- Lets a Hall sensor read the speed and angle of a flywheel rotor, with one pulse for each of the rotor's eight teeth.
- Datum: the shaft's upper end face. It has a central recess, 26 mm across and 4 deep, and an M16 thread below it.
- The sensor looks down, parallel to the shaft, at radius 30. Its nose is 10 mm across and its tip stands 45.5 mm above the datum. It needs magnetic edges and a gap of 1.5 mm.
- Everything turns inside a fixed bore of 82 mm.
- 7,700 rpm, in vacuum.
- It comes off whenever the bearing is changed.
- 100 a year.

The sensor sits well above the shaft, so the part is a toothed disc on a tall hub. The top face is at 44 mm and leaves the 1.5 mm gap.

The disc is 76 mm across and 6 thick, and runs 3 mm clear of the bore. Eight slots, 12 mm wide, are milled in from the rim to radius 23. At the sensor's radius of 30 the teeth are about 11.5 mm wide, so steel and gap are nearly equal.

C45 is magnetic, as the sensor needs, and nickel plating keeps off rust. Hub, pilot and bore are turned in one chucking, so they share one axis. The pilot, 25.97 mm across and 3 high, centres the part in the shaft's recess. One M16 screw through the 17 mm bore holds it, so it comes off quickly for a bearing change. At 7,700 rpm the rim moves at only 31 m/s.

CAD program (build123d, mm):

```python
"""Speed target. One tooth for each of the rotor's; a pilot centres it on the shaft. After each fitting the converter starts the rotor open-loop,
measures the target's angle against the armature's voltage, and stores it."""

from build123d import *

TEETH = 8
TARGET_H = 44
TARGET_D = 76
TARGET_T, TARGET_HUB, TARGET_BORE, TARGET_SLOT, TARGET_ROOT, PILOT_D, PILOT_H = 6, 40, 17, 12, 23, 26, 3
PILOT_FIT = PILOT_D - 0.03
CUT = Mode.SUBTRACT
LOW = (Align.CENTER, Align.CENTER, Align.MIN)


def bosses(points, d, z0, z1, plane=Plane.XY, mode=Mode.ADD):
    with Locations(*[plane.location * Pos(x, y, z0) for x, y in points]):
        Cylinder(d / 2, z1 - z0, align=LOW, mode=mode)


def holes(points, d, z0, z1, plane=Plane.XY):
    bosses(points, d, z0, z1, plane, CUT)


def disc(d, z0, z1, bore=0):
    bosses([(0, 0)], d, z0, z1)
    if bore:
        holes([(0, 0)], bore, z0, z1)


with BuildPart() as target:
    disc(PILOT_FIT, -PILOT_H, 0)
    chamfer(target.edges().group_by(Axis.Z)[0], 0.5)
    disc(TARGET_HUB, 0, TARGET_H)
    disc(TARGET_D, TARGET_H - TARGET_T, TARGET_H)
    with BuildSketch(Plane.XY.offset(TARGET_H)):
        with PolarLocations(TARGET_D / 2, TEETH):
            SlotOverall(TARGET_D - 2 * TARGET_ROOT, TARGET_SLOT)
    extrude(amount=-TARGET_T, mode=CUT)
    holes([(0, 0)], TARGET_BORE, -PILOT_H, TARGET_H)

result = target.part
```
